This armour cap covers the top of a toy robot's right arm and turns with it, ±10° by motor and full circle by hand. From the shoulder axis, with distances outward from the robot's middle plane, the torso's side reaches 35.5 mm out. The upper arm inside spans 37.8 to 57 out and up to 9 mm ahead of and behind the axis; its top is 8 mm above the axis, and it runs on downward out of the cap.

The cap slides on from outside. One 2 × 16 mm screw with a 3.8 mm head, driven from behind, holds it at (49 out, 4.2 below the axis), against a pad on the arm 10 mm behind the axis. Children will grab it by its edges. 100,000 are needed a year.

The cap must turn full circle beside the torso, so all of it stays outboard of 37 mm, which leaves 1.5 mm of clearance. That includes the fin, which stands up from the inner edge to 17.5 mm above the axis.

It is a cup, open toward the torso, moulded in ABS. Its wall is 1.6 mm thick at the outer end, and 2.1 and 2.7 mm under the stepped plates. Its sides narrow outward, which gives the draft and lets it slide over the arm. A notch in the lower side, about 16 mm wide and open toward the torso, lets the arm out below.

A block inside the rear wall rests on the arm's pad. The screw's head bears on 1.5 mm of it, at the bottom of a 4.4 mm well, so it is sunk nearly flush. That hole runs across the mould's opening and needs the tool's one slide. Stepped plates, 0.5 and 1.1 mm proud, and the slanted lower corner are styling.

The fin is hollowed from the torso side, 2.7 mm deep, with about 1.6 mm left round the hollow. Solid, it would be 4.3 mm thick, and would sink and slow the moulding.

Children grab the rim and the notch, where square edges would be sharp in the hand, so their outer edges are bevelled. The bevel is about 0.5 mm on the rim, the slanted corner and the fin's inner edge. On the notch it is roughly 0.4 to 1.1 mm, because one straight bevel crosses the plates' steps, which a radius of 0.5 mm would have to climb.

The part in CadQuery (millimetres):

```python
"""Right shoulder cap, drawn as a left one and mirrored at the end, so that it lies at negative x.

x = 0 is the robot's middle plane, y points to its back and z up. The shoulder axis runs along x at y = 0, z = 157.
"""

import math
import cadquery as cq

WALL = 1.6
RIB_DRAFT = 0.5
CLEAR = 2.3
WELL = 4.4
SEAT = 1.5
CAP_ROWS = [(33, -13.3, 13.3, 142.2, 170.7), (45, -12.8, 12.8, 142.6, 169.8), (52, -11.9, 11.9, 143, 166), (56.5, -10.2, 10.2, 143.5, 160.5),
            (59, -6.5, 6.5, 145.5, 156), (59.8, -2, 2, 149.5, 153)]  # x, front, back, bottom, top
CAP_X, CAP_MID_Z, CAP_CORNER = 37, 151.5, [(37, 149), (43, 141)]
CAP_TIERS = [([(36, 138), (57, 138), (51.5, 175), (36, 175)], 0.5), ([(36, 138), (51, 138), (43, 175), (36, 175)], 1.1)]  # its stepped plates, and their heights
CAP_NOTCH = [(30, -8.3, 0), (57.4, -7.6, 5.5), (57.4, 7.6, 5.5), (30, 8.3, 0)]  # way out for the upper arm
FIN, FIN_X, FIN_DRAFT = [(10, 154, 3), (10.6, 166.5, 6), (3.5, 174.5, 3)], 41.3, 14
BEVEL = 0.5  # on the outer edges, where children grab
# Cones that widen away from the torso and bevel the rim, then the slanted corner: plane, height of the widest line, rows
CAP_BEVELS = [(cq.Plane.named("XY"), CAP_MID_Z, [(35.5, -12.2, 12.2, 143.3, 169.5), (62, -38.7, 38.7, 116.8, 196)]),
              (cq.Plane(origin=(37, 0, 149), xDir=(0.8, 0, 0.6), normal=(-0.6, 0, 0.8)), 3.1, [(-1, -12.6, 12.6, -7, 40), (30, -43.6, 43.6, -69, 40)])]
NOTCH_BEVEL_X, NOTCH_BEVEL_Z, NOTCH_BEVEL_TILT = 42.3, 142.25, 8.5  # the notch's bevel starts here and rises outward with the plates' steps
CAP_SCREW = (49, 152.8)
CAP_PAD_Y = 10


def both(points):
    """A symmetric outline from its half."""
    return [*points, *((-u, *rest) for u, *rest in reversed(points))]


def outline(workplane, points, grow=0):
    """Draws a convex, counter-clockwise polygon through (u, v, corner radius), with its sides moved out by grow."""
    flat = [cq.Vector(u, v, 0) for u, v, _ in points]
    for k, (_, _, radius) in enumerate(points):
        a, b = (flat[k] - flat[k - 1]).normalized(), (flat[(k + 1) % len(flat)] - flat[k]).normalized()
        corner = flat[k] + (a + b).cross(cq.Vector(0, 0, 1)) * (grow / (1 + a.dot(b)))
        radius = radius and radius + grow
        half = a.getAngle(b) / 2
        start = corner - a * (radius * math.tan(half))
        workplane = workplane.lineTo(start.x, start.y) if k else workplane.moveTo(start.x, start.y)
        if radius:
            middle = corner + (b - a).normalized() * (radius / math.cos(half) - radius)
            end = corner + b * (radius * math.tan(half))
            workplane = workplane.threePointArc((middle.x, middle.y), (end.x, end.y))
    return workplane.close()


def station(s, u0, u1, v0, v1, n0, n1, mid):
    """The outline at station s: u0 to u1 wide at mid, v0 to v1 deep, n0 and n1 full (2 an ellipse, 6 nearly square)."""
    u, half, edges = (u0 + u1) / 2, (u1 - u0) / 2, []
    for deep, power in ((v1 - mid, n1), (v0 - mid, n0)):
        turns = [k * math.pi / 200 for k in range(201)]
        rise = [math.sin(t) ** (2 / power) if 0 < k < 200 else 0 for k, t in enumerate(turns)]
        fine = [(u + half * math.copysign(abs(math.cos(t)) ** (2 / power), math.cos(t)), mid + deep * r) for t, r in zip(turns, rise)]
        run = distances(fine, math.dist)
        points = [cq.Vector(s, *between(fine, run, run[-1] * k / 16)) for k in range(17)]
        ways = [cq.Vector(0, 0, way * deep).normalized() * (run[-1] / 16) for way in (1, -1)]
        edges.append(cq.Edge.makeSpline(points, tangents=ways, parameters=list(range(17)), scale=False))
    return cq.Wire.assembleEdges(edges)


def distances(rows, measure):
    """How far each row lies from the first, measured from row to row."""
    run = [0]
    for a, b in zip(rows, rows[1:]):
        run.append(run[-1] + measure(a, b))
    return run


def between(rows, run, s):
    k = next((i for i, r in enumerate(run) if r > s), len(run) - 1)
    t = (s - run[k - 1]) / (run[k] - run[k - 1])
    return [a + (b - a) * t for a, b in zip(rows[k - 1], rows[k])]


def stride(a, b):
    return math.hypot(b[0] - a[0], max(abs(q - p) for p, q in zip(a[1:5], b[1:5])))


def flowing(rows):
    """Close rows on curves that pass through the given ones and never overshoot them."""
    steps = list(map(stride, rows, rows[1:]))
    rates = [[(q - p) / h for p, q in zip(a, b)] for a, b, h in zip(rows, rows[1:], steps)]
    slopes = [rates[0], *([2 * p * q / (p + q) if p * q > 0 else 0 for p, q in zip(a, b)] for a, b in zip(rates, rates[1:])), rates[-1]]
    out = []
    for k, h in enumerate(steps):
        for t in (i / math.ceil(5 * h) for i in range(math.ceil(5 * h))):
            out.append([(1 + 2 * t) * (1 - t) ** 2 * a + t * (1 - t) ** 2 * h * p + t * t * (3 - 2 * t) * b + t * t * (t - 1) * h * q
                        for a, b, p, q in zip(rows[k], rows[k + 1], slopes[k], slopes[k + 1])])
    return [*out, list(rows[-1])]


def sunk(rows, wall):
    """The rows of the surface that lies wall inside the given one (outside, if negative)."""
    way, out = math.copysign(1, wall), []
    for row in rows:
        near = [(r, math.sqrt(wall**2 - (r[0] - row[0]) ** 2)) for r in rows if abs(r[0] - row[0]) < abs(wall)]
        sizes = [sign * way * max(sign * way * r[i] + reach for r, reach in near) for i, sign in ((1, 1), (2, -1), (3, 1), (4, -1))]
        if rows[0][0] + wall <= row[0] <= rows[-1][0] - wall and min(sizes[1] - sizes[0], 2 * (row[7] - sizes[2]), 2 * (sizes[3] - row[7])) > 1.6:
            out.append([row[0], *sizes, *row[5:]])
    return out


def body(rows, wall=0, step=2):
    """A smooth solid through rows (station, from, to, bottom, top, fullness below, fullness above, widest line), or the room that lies wall inside it."""
    fine = sunk(flowing(rows), wall) if wall else flowing(rows)
    run = distances(fine, stride)
    count = max(round(run[-1] / step), 14)
    wires = [station(*between(fine, run, run[-1] * k / count)) for k in range(count + 1)]
    return cq.Workplane(obj=cq.Solid.makeLoft(wires))


def spread(rows, mid):
    """Full rows from (station, from, to, bottom, top), with the fullness and the widest line after them."""
    return [(*row, 3.4, 2.4, mid) for row in rows]


CAP = spread(CAP_ROWS, CAP_MID_Z)


def cap_openings(cap):
    """Cuts all that lies inboard of the cap's rim, and the notch for the upper arm with its bevel."""
    inboard = (
        cq.Workplane("XZ")
        .polyline([(0, 200), (CAP_X, 200), *CAP_CORNER, (CAP_CORNER[1][0], 110), (0, 110)])
        .close()
        .extrude(50, both=True)
    )
    notch = outline(cq.Workplane("XY", origin=(0, 0, 140)), CAP_NOTCH).extrude(CAP_MID_Z - 3.5 - 140)
    bevel = (
        outline(cq.Workplane("XY", origin=(0, 0, -3)), CAP_NOTCH, grow=3)
        .extrude(4, taper=45)
        .rotate((NOTCH_BEVEL_X, 0, 0), (NOTCH_BEVEL_X, 1, 0), -NOTCH_BEVEL_TILT)
        .translate((0, 0, NOTCH_BEVEL_Z))
    )
    return cap.cut(inboard).cut(notch).cut(bevel)


def cap_screw_hole():
    x, z = CAP_SCREW
    return (
        cq.Workplane("XY", origin=(x, 0, z))
        .polyline([(0, CAP_PAD_Y - 1), (CLEAR / 2, CAP_PAD_Y - 1), (CLEAR / 2, CAP_PAD_Y + SEAT), (WELL / 2, CAP_PAD_Y + SEAT),
                   (WELL / 2 + 0.1, 15), (0, 15)])
        .close()
        .revolve(360, (0, 0, 0), (0, 1, 0))
    )


def make_left_shoulder_cap():
    x, z = CAP_SCREW
    cap = body(CAP)
    for points, height in CAP_TIERS:
        plate = cq.Workplane("XZ").polyline(points).close().extrude(20, both=True)
        cap = cap.union(body(CAP, -height).intersect(plate))
    for plane, mid, rows in CAP_BEVELS:
        cone = body(spread(rows, mid)).val().moved(cq.Location(plane))
        cap = cap.intersect(cq.Workplane(obj=cone))

    fin_plane = cq.Workplane("YZ", origin=(CAP_X + BEVEL, 0, 0))
    cap = cap.union(outline(fin_plane, both(FIN)).extrude(-2 * BEVEL, taper=45))  # the fin's bevelled inner edge
    fin = (
        outline(cq.Workplane("YZ", origin=(CAP_X + BEVEL, 0, 0)), both(FIN))
        .extrude(FIN_X - CAP_X - BEVEL, taper=FIN_DRAFT)
        .faces(">X")
        .edges()
        .fillet(0.9)
    )
    cap = cap.union(fin).cut(body(CAP, WALL))

    y0, y1 = CAP_PAD_Y - 0.1, 15
    screw_pad = (
        cq.Workplane("YZ", origin=(x + 11.5, (y0 + y1) / 2, z))
        .rect(y1 - y0, 2 * 2.8)
        .extrude(-14.5, taper=RIB_DRAFT)
    )
    cap = cap.union(screw_pad.intersect(body(CAP, WALL / 2)))
    cap = cap_openings(cap)

    hollow = outline(cq.Workplane("YZ", origin=(CAP_X, 0, 0)), both(FIN), grow=-WALL).extrude(FIN_X - WALL - CAP_X, taper=FIN_DRAFT)
    return cap.cut(hollow).cut(cap_screw_hole())  # the fin's hollow, then the screw's hole


part = make_left_shoulder_cap()

result = part.mirror("YZ")
```
